Along each side of a freezer's foam-filled floor, a stiffener must join the front and rear castors; the loaded freezer weighs 336 kg, and 4,000 stiffeners are needed a year. Measured back from the cabinet's front and in from its outer side, the castors' M8 bolts form 50 mm squares centred at 78.75/55.5 and 708.75/55.5 mm, and screw into tapped plates that lie on the stiffener, 148 mm long, 104 mm wide and centred 61.5 mm in. On the right side only, M8 bolts of the door's hinge pass at 14/35.5, 14/95.5 and 31/65.5 mm, and 250 N on the open door's handle twists them with 142 N m. The space runs from 0.8 to 786.7 mm back, starts 1.6 mm in, and reaches from the 0.8 mm floor sheet up to the −30 °C liner, 49.9 mm above the floor's underside.

Thin floor sheet can't carry a freezer between castors 630 mm apart, so I lay a folded channel on it: 2 mm galvanised steel, 116 mm wide, 30 mm high and 778 mm long.

Each rail takes half the weight, 1,648 N, or 2.09 N/mm over the cabinet's depth. That bends it with 2.09 × (630²/8 − 79²/2) = 97,000 N mm. Divided by a section modulus of 1,010 mm³ this is 96 MPa, which the channel carries without help from the foam.

The width follows from the tapped plates. Between the bends there are 108 mm of flat for their 104 mm. With sides of 30 mm, 19 mm of foam remains between the rail and the cold liner.

The castor holes are symmetrical from front to rear, so the same piece serves both sides, turned end for end. Its three hinge holes stay idle on the left. All eleven holes are 9 mm, laser cut before folding. The zinc coating is finish enough inside the foam.

The part in build123d (millimetres):

```python
"""Base rail, as it lies on the right side.

x = 0 is the cabinet's front, with the back toward -x; y = 0 is the cabinet's middle,
355.5 mm in from its outer side; z = 0 is the top of the floor sheet.
"""

from functools import cache
from build123d import *

SHEET = 1
CLEAR_M8 = 9
WIDTH = 711
ROOM_W = 610
ROOM_D = 737
WALL = (WIDTH - ROOM_W) / 2
DEPTH = ROOM_D + WALL


def grid(us, vs):
    return [(u, v) for u in us for v in vs]


def span(size, middle=0):
    return middle - size / 2, middle + size / 2


def point(place, *xyz):
    return tuple((place * Pos(*xyz)).position)


CASTOR_AT = grid(span(630, -DEPTH / 2), span(600))
CASTOR_BOLTS = grid(span(50), span(50))
RAIL_L, RAIL_W, RAIL_H, RAIL_T, RAIL_INSET = 778, 116, 30, 2, 6
GAP = 12
DOOR_T = 42
PIVOT = (GAP + DOOR_T / 2, 326)
HINGE_BOLTS = [(-47, -6), (-47, -66), (-64, -36)]
CASTOR_THREADS = {8: CASTOR_BOLTS + [point(Pos(PIVOT) * Pos(CASTOR_AT[-1]).inverse(), *p)[:2] for p in HINGE_BOLTS]}


def rod(d, ends, points=((0, 0),), plane=Plane.XY, mode=Mode.ADD, flats=None):
    with BuildSketch(plane.offset(ends[0])) as section, Locations(*points):
        Circle(d / 2)
        if flats:
            Rectangle(flats, d, mode=Mode.INTERSECT)
    extrude(section.sketch, ends[1] - ends[0], mode=mode)


def drill(d, ends, points=((0, 0),), plane=Plane.XY, flats=None):
    rod(d, ends, points, plane, Mode.SUBTRACT, flats)


def fold(plane, corners, ends, t=SHEET, radius=None):
    """Folded sheet that lies to the left of the line through the corners."""
    near = [Vector(c) for c in corners]
    left = [Vector(0, 0, 1).cross(b - a).normalized() for a, b in zip(near, near[1:])]
    far = [p + (m + n) * t / (1 + m.dot(n)) for p, m, n in zip(near, left[:1] + left, left + left[-1:])]
    with BuildSketch(plane.offset(ends[0])) as section:
        Polygon(near + far[::-1], align=None)
        for m, n, p, q in zip(left, left[1:], near[1:], far[1:]):
            for corner, extra in zip((q, p) if m.cross(n).Z > 0 else (p, q), (0, t)):
                fillet(section.vertices().sort_by_distance(corner)[0], (radius or t) + extra)
    extrude(section.sketch, ends[1] - ends[0], dir=plane.z_dir)


def channel(plane, sides, height, ends, t=SHEET, radius=None):
    fold(plane, [(sides[0], height), (sides[0], 0), (sides[1], 0), (sides[1], height)], ends, t, radius)


@cache
def make_base_rail():  # the castors' bolts clamp it to the floor
    with BuildPart() as rail:
        channel(Plane.YZ, span(RAIL_W, CASTOR_AT[-1][1] - RAIL_INSET), RAIL_H, span(RAIL_L, -DEPTH / 2), RAIL_T)
        drill(CLEAR_M8, (0, RAIL_T), CASTOR_BOLTS, Plane(Pos(CASTOR_AT[1])))
        drill(CLEAR_M8, (0, RAIL_T), CASTOR_THREADS[8], Plane(Pos(CASTOR_AT[3])))
    return rail.part


result = make_base_rail()
```
